- Shows bore, stroke and highest pressure on an air cylinder, for the fitter who installs or replaces it.
- Sits on the anodised face that also has the air ports, on a flat strip about 45 mm wide between two grooves. The ports lie 14 and 234 mm from the front end, and the label goes near the middle of the length.
- It must not reach over a groove's edge, where it would lift.
- Touched by greasy hands and wiped with cloths; 0 to 50 °C, indoors.
- Put on by hand as the last step of assembly.
- 3,000 a year.

Three short ratings need little room, so the label is 16 mm along the cylinder and 26 mm across it. On a 45 mm strip that leaves space at both sides for placing by hand without reaching a groove.

Self-adhesive polyester film (PET), 0.1 mm thick, stands grease and wiping, where paper would soak and tear. It lies flat on the anodised face and adds nothing that matters to the cylinder's size.

The outline is cut from sheet on a steel-rule die, a cheap tool that suits a few thousand a year. The corners have a 1.5 mm radius: the bent rule makes them easily, and a cloth catches a round corner less than a sharp one.

The part in build123d (millimetres):

```python
"""Label."""

from build123d import *

LABEL_W = 16
LABEL_H = 26
LABEL_T = 0.1
LABEL_R = 1.5

with BuildPart() as label:
    with BuildSketch():
        RectangleRounded(LABEL_W, LABEL_H, LABEL_R)
    extrude(amount=LABEL_T)

result = label.part
```
